A carriage on a gantry's crossbeam has an upright plate in front and a level deck behind it. This part joins their right-hand edges, and supports a bellows and a hood.

Measured from the beam's centre line (y backward, z up):
- Upright plate: y -187 to -157, z -170 to 460. Deck: y -157 to 205, z 195 to 215. Both end at the same right-hand face.
- Guide rails pass at y = -138 and behind, and the beam's right-hand end stop at y = -140 and behind; a rack passes under the deck with its top at z = 184.
- The bellows' end frame bolts on with M5 at (-130, 220) and (70, 220). It is an L that lies flat on the outside: y -170 to -142 from z -165 up, and z 202 to 230 back to y 110.
- A two-part hood of 2 mm sheet, under 15 kg, lies close against the outside. Its roof's underside is at z = 473, over y -388 to 383. It must stay put with its screws out.
- The deck carries about 30 kg.
- 40 a year, in dust.

One flat plate can be gusset, bellows mount and hood rest, so 10 mm 6061 is laser-cut to an outline and drilled in a jig. Aluminium keeps the moving mass down.

Below the deck the plate narrows to a strip that ends at y = -146, 8 clear of the guide rails and 6 clear of the end stop. Behind that its lower edge is at z = 190, 6 above the rack. Three M6 screws go into the upright plate and two into the deck. They are countersunk, because the hood slides over this face and the bellows' frame lies on it, over the edge of one head in the strip and most of the front one in the deck, socket included.

The top edge runs from y = -380 to 375 at z = 471. Its corner meets the inside bend of the hood (radius 2) where this begins and the sheet is still upright. Unscrewed, both halves therefore settle a little before they rest there: by 0.6 with 0.1 of play at each side, and never by more than 2. They are lifted by as much to start the screws. The arms under that edge taper away from plate and deck. Four tapped M5 holes take the hood's screws.

The part in CadQuery (millimetres):

```python
"""Right carriage side."""

import cadquery as cq

CLEAR = {3: 3.4, 4: 4.5, 5: 5.5, 6: 6.6, 8: 9, 10: 11, 12: 13.5, 16: 17.5}

X_GUIDE_OVERALL = 45  # HGH30CA
SHEET = 2
BEAM_SIZE = (200, 300)
BEAM_FACE = -BEAM_SIZE[0] / 2
X_PAD = 12
BELLOWS_Y = (-170, 110)
PLEAT_DEPTH = 26
PLATE_X = (-263, 153)
PLATE_Z = (-170, 460)
PLATE = 30
SIDE = 10
PLATE_BACK = BEAM_FACE - X_PAD - X_GUIDE_OVERALL
PLATE_FRONT = PLATE_BACK - PLATE
DECK_Z, DECK_BACK = (195, 215), 205
HOOD_Y = (-388, 383)
HOOD_Z = (175, 475)
HOOD_SPLIT = -120
SIDE_PLATE_HOLES = [(PLATE_BACK - PLATE / 2, z) for z in (-40, 260, 420)]
SIDE_DECK_HOLES = [(y, sum(DECK_Z) / 2) for y in (-90, 140)]
BELLOWS_HOLES = [(-130, 220), (70, 220)]
HOOD_HOLES = [(HOOD_SPLIT - 20, 420), (HOOD_SPLIT + 20, 420), (HOOD_SPLIT - 20, 290), (150, 270)]

step, front, back, top = BELLOWS_Y[0] + PLEAT_DEPTH - 2, HOOD_Y[0] + 8, HOOD_Y[1] - 8, HOOD_Z[1] - 2 * SHEET
corners = [(PLATE_FRONT, PLATE_Z[0]), (step, PLATE_Z[0]), (step, DECK_Z[0] - 5), (DECK_BACK, DECK_Z[0] - 5), (DECK_BACK, top - 80),
           (back, top - 30), (back, top), (front, top), (front, top - 30), (PLATE_FRONT, top - 80)]

result = (
    cq.Workplane("YZ", origin=(PLATE_X[1], 0, 0))
    .polyline(corners)
    .close()
    .extrude(SIDE)
    .faces(">X")
    .workplane(origin=(0, 0, 0))
    # M6 countersunk screws into the plate and the deck
    .pushPoints(SIDE_PLATE_HOLES + SIDE_DECK_HOLES)
    .cskHole(CLEAR[6], 2 * 1.12 * 6, 90)
    # M5 clearance for the bellows
    .pushPoints(BELLOWS_HOLES)
    .hole(CLEAR[5])
    # M5 threads for the hood
    .pushPoints(HOOD_HOLES)
    .hole(5)
)
```
